Rotating outer half of a direct-drive drone motor; it links magnets, shaft and propeller. Heights are from the motor's foot, on the shaft's axis.

- Magnet ring: 107.3 outside, from 15 to 27, bonded in.
- Stator inside it: 100 diameter, coil ends up to 29.5. Fixed base disc: 102 diameter, top at 9.
- Shaft: 12.03 diameter, pressed in from above; its 16 mm head rests on the top face at 40.
- Spacer on the upper bearing: 15.5 diameter, ends at 32.
- Propeller hub: sits on the top face at 40, with four M4 screws on 24 x 20 that reach 8 below it.
- Load: 110 N thrust at 3,500 rpm and 5.2 N m peak torque. It must run true, and is balanced with magnets and shaft in, before it goes over the stator.
- The coils need moving air. Outdoors.
- 400 a year.

Running true decides the process: magnet seat and shaft bore are turned on one axis, in 6061-T6 bar, and the pockets are milled afterwards.

The outside is 110 mm, which leaves a 1.3 mm wall round the magnet ring's 107.4 mm bore. A step to 104 mm at height 27 stops the ring. The ceiling at 32 clears the coils by 2.5 mm and rests on the spacer.

The middle is a solid pad, 8 mm thick, so the hub's M4 screws get their full 8 mm of thread and the shaft a long press fit. Outside it, eight pockets thin the top to 1.5 mm and leave eight radial ribs, 2 mm wide and 4.5 mm deep. The ribs stiffen the thin top and stir the air over the coils. The pockets also give room for balancing putty, which must go in before the bell is put over the stator, as they can't be reached afterwards. Eight 1.5 mm holes go through the top near the rim.

CAD program (FreeCAD, mm):

```python
"""Motor bell."""

import math

import FreeCAD as App
import Part
from FreeCAD import Vector

LEAD_IN = 0.5
BEARING_BORE = 12
BELL_D, BELL_BORE, BELL_FROM, BELL_CEILING, BELL_TOP, BELL_EDGE = 110, 107.4, 11, 32, 38, 2
BELL_STEP_D = 104
MAGNETS_Z = (15, 27)
PAD_D, PAD_TOP = 38, 40
FAN_FROM, FAN_TO, FAN_TOP, VANES, VANE_T = 19.5, 51.5, 36.5, 8, 2
RIM_HOLE_R, RIM_HOLES, RIM_HOLE_D = 49, 8, 1.5
HUB_SCREWS = [(i * 12, j * 10) for i in (-1, 1) for j in (-1, 1)]


def half_section(points):
    """The face to revolve about the axis, from (radius, place along the axis) corners."""
    corners = [Vector(r, 0, a) for r, a in points]
    return Part.Face(Part.makePolygon(corners + corners[:1]))


def sectors(inner, outer, count, web, corner, first, height):
    """A ring cut into windows by webs, the first of them at that angle."""
    def corner_at(radius, side):
        angle = side * (math.pi / count - math.asin(web / 2 / radius))
        return Vector(radius * math.cos(angle), radius * math.sin(angle), 0)

    a, b = corner_at(inner, -1), corner_at(outer, -1)
    c, d = corner_at(outer, 1), corner_at(inner, 1)
    outline = Part.Wire([
        Part.LineSegment(a, b).toShape(),
        Part.Arc(b, Vector(outer, 0, 0), c).toShape(),
        Part.LineSegment(c, d).toShape(),
        Part.Arc(d, Vector(inner, 0, 0), a).toShape(),
    ])
    window = Part.Face(outline).extrude(Vector(0, 0, height))
    upright = [e for e in window.Edges if abs(e.Vertexes[0].Z - e.Vertexes[-1].Z) > height / 2]
    window = window.makeFillet(corner, upright)
    return [window.rotated(Vector(0, 0, 0), Vector(0, 0, 1), first + (i + 0.5) * 360 / count) for i in range(count)]


BELL_OUTSIDE = [(PAD_D / 2, PAD_TOP), (PAD_D / 2 + PAD_TOP - BELL_TOP, BELL_TOP), (BELL_D / 2, BELL_TOP), (BELL_D / 2, BELL_FROM)]
BELL_INSIDE = [(BELL_BORE / 2 + 0.4, BELL_FROM), (BELL_BORE / 2, BELL_FROM + 0.4), (BELL_BORE / 2, MAGNETS_Z[1]), (BELL_STEP_D / 2, MAGNETS_Z[1]), (BELL_STEP_D / 2, BELL_CEILING)]


def fan_pockets():
    pockets = sectors(FAN_FROM, FAN_TO, VANES, VANE_T, 4.2, 180 / VANES, FAN_TOP - BELL_CEILING)
    return [p.translated(Vector(0, 0, BELL_CEILING)) for p in pockets]


section = half_section(BELL_OUTSIDE + BELL_INSIDE + [(BEARING_BORE / 2, BELL_CEILING), (BEARING_BORE / 2, PAD_TOP - LEAD_IN), (BEARING_BORE / 2 + LEAD_IN, PAD_TOP)])
part = section.revolve(Vector(0, 0, 0), Vector(0, 0, 1), 360)
top_edge = [
    e for e in part.Edges
    if isinstance(e.Curve, Part.Circle)
    and abs(e.Curve.Radius - BELL_D / 2) < 1e-4
    and abs(e.CenterOfMass.z - BELL_TOP) < 1e-4
]
part = part.makeFillet(BELL_EDGE, top_edge)

holes = [Part.makeCylinder(4 / 2, PAD_TOP + 1, Vector(x, y, 0)) for x, y in HUB_SCREWS]
for i in range(RIM_HOLES):
    angle = 2 * math.pi * i / RIM_HOLES
    place = Vector(RIM_HOLE_R * math.cos(angle), RIM_HOLE_R * math.sin(angle), 0)
    holes.append(Part.makeCylinder(RIM_HOLE_D / 2, PAD_TOP + 1, place))

part = part.cut(fan_pockets())
part = part.cut(holes)

result = part.removeSplitter()
Part.show(result)
```
